- Turns compressed air into the jet that drives a small ejector.
- Datum: the end face of the plastic mixing tube; plus is toward the air supply.
- Mixing tube: 7.0 mm bore, 12.5 mm deep. Side windows from -12 to -6.5 mm let suction air in round the jet. The nozzle stays in the tube for life.
- Housing: a funnel narrows from 12 mm at +1.6 to a 6.0 mm bore at +5.9, which runs to +9.4. The nozzle enters it blind and seals there with a 4.2 x 1 O-ring, and must pull out again.
- Supply 4 to 6 bar. Use at most 105 l/min of free air at 6 bar, but as much as that allows.
- 6,000 a year.

Air use fixes the throat. At 6 bar, 1.3 mm passes 0.2 l/s per mm² and bar absolute x 1.33 x 7 x 0.87 = 97 l/min. A 1.35 mm drill would give 105, with nothing to spare for a hole that comes out large.

Turned brass C360 gives a clean, true throat. Drilled right through the 19.3 mm part, a 1.3 mm hole would be 15 diameters deep. So a 2.8 mm bore comes 14 mm in from the supply end and leaves a throat of about 2.2 mm. A 1.7 mm outlet lets the jet expand.

The tip tapers to 3 mm and is still only 5 mm across 4 mm back, which leaves room for suction air from the windows. Behind it a knurled 7.08 mm land presses into the tube, and a 9 mm flange stops on the tube's face. Supply pressure pushes the flange against that face, so the press fit is not loaded in use.

A cone leads to the 5.9 mm spigot. Its groove squeezes the 1 mm cord by 20%.

The part in CadQuery (millimetres):

```python
"""Drive nozzle. The brief's datum, the end face of the mixing tube, lies at z = 94 here; +z runs toward the air supply."""

from math import radians, tan
import cadquery as cq

PRESS = 0.08
SEAT_D = 6
THROAT_D, JET_D, NOZZLE_INLET_D = 1.3, 1.7, 2.8  # 83 l/min each at 5 bar
NOZZLE_TIP_Z, NOZZLE_SEAT_Z, NOZZLE_FLANGE_Z, NOZZLE_END_Z = 83.5, 94, 97, 102.8
NOZZLE_FLANGE_D = 9
NOZZLE_RING_Z = 101.3
MIXER_CUP_BORE = 7
RING_W, RING_DEPTH = 1.3, 0.8  # groove for a 1 mm O-ring at rest


def revolved(*outline):
    """A round body from its half section, given as (diameter, z)."""
    return (
        cq.Workplane("XZ")
        .polyline([(d / 2, z) for d, z in outline])
        .close()
        .revolve(360, (0, 0), (0, 1))
    )


def ring(outer, bore, z0, z1):
    return revolved((bore, z0), (outer, z0), (outer, z1), (bore, z1))


NOZZLE_OUTLINE = [(3, NOZZLE_TIP_Z), (5, NOZZLE_TIP_Z + 4), (MIXER_CUP_BORE + PRESS, NOZZLE_TIP_Z + 5.5), (MIXER_CUP_BORE + PRESS, NOZZLE_SEAT_Z),
                  (NOZZLE_FLANGE_D, NOZZLE_SEAT_Z), (NOZZLE_FLANGE_D, NOZZLE_FLANGE_Z), (SEAT_D - 0.1, NOZZLE_FLANGE_Z + 2),
                  (SEAT_D - 0.1, NOZZLE_END_Z - 0.3), (SEAT_D - 0.7, NOZZLE_END_Z)]
JET_L, NOZZLE_INLET_L = 2.5, 14


def drilled(d, depth, z=0, way=-1, angle=118):
    """A drilled hole with its point."""
    return revolved((0, z), (d, z), (d, z + way * depth), (0, z + way * (depth + d / 2 / tan(radians(angle / 2)))))


def make_drive_nozzle():
    return (
        revolved((THROAT_D, NOZZLE_TIP_Z), *NOZZLE_OUTLINE, (THROAT_D, NOZZLE_END_Z))
        .cut(ring(SEAT_D, SEAT_D - 2 * RING_DEPTH, NOZZLE_RING_Z - RING_W / 2, NOZZLE_RING_Z + RING_W / 2))
        .cut(drilled(NOZZLE_INLET_D, NOZZLE_INLET_L, NOZZLE_END_Z))
        .cut(drilled(JET_D, JET_L, NOZZLE_TIP_Z, 1))
    )


result = make_drive_nozzle()
```
